Please design the upright of a welding robot's floor stand. It joins a 460 mm square foot plate, whose upper face is 20 mm above the floor, to a 410 mm square top plate, whose underside is 281 mm above the floor. All three share one vertical axis.

The robot's cables hang in a loop inside the upright, through an opening in the top plate. The opening's rubber edging reaches 115 mm from the axis to the rear and 111 mm to each side, and must stay clear of the walls. Four M16 bolts on a 270 mm square come through the top plate and stick out 33 mm below it, outside the upright.

At worst the robot tilts the stand with 4.5 kN·m, and twists it with 5.2 kN·m when it hits its end stop. The torch works 1.5 m up; the upright's bending should move it no more than 0.15 mm at that peak. Indoor workshop, some condensation. 800 a year.

The cable loop and the bolts leave a narrow band for the walls: more than 115 mm from the axis inside, and clear of bolts at 135 by 135 mm outside. A 250 mm square tube with 8 mm walls fits it. Inside it is 234 mm, so the edging clears by 2 mm, and the rounded corners pass the bolts with about 13 mm to spare. 

Strength is not the issue. Bending gives 4.5 kN·m / 590 cm³ = 7.6 MPa, and twist 5.2 kN·m / (2 × 242² × 8 mm³) = 5.5 MPa. Stiffness matters more: the top tilts by 0.000076 rad, which is 0.10 mm at the torch, 1.35 m above the upright's middle. Half the wall would about double that and miss the limit.

S235 welds readily to both plates. The tube is bought as standard section and sawn square to 261 mm, the full gap between the plates, with no other machining. Paint follows welding.

CAD program (CadQuery, mm):

```python
"""Pedestal column, upright along z; z = 0 is its lower end, on the foot plate, 20 mm above the floor."""

import cadquery as cq

PEDESTAL_H = 300
PLATE_T = 20
TOP_T = 19
COLUMN, COLUMN_WALL, COLUMN_R, COLUMN_L = 250, 8, 16, PEDESTAL_H - PLATE_T - TOP_T

bore = (
    cq.Workplane("XY")
    .rect(COLUMN - 2 * COLUMN_WALL, COLUMN - 2 * COLUMN_WALL)
    .extrude(COLUMN_L)
    .edges("|Z")
    .fillet(COLUMN_R - COLUMN_WALL)
)

column = (
    cq.Workplane("XY")
    .rect(COLUMN, COLUMN)
    .extrude(COLUMN_L)
    .edges("|Z")
    .fillet(COLUMN_R)
    .cut(bore)
)

result = column
```
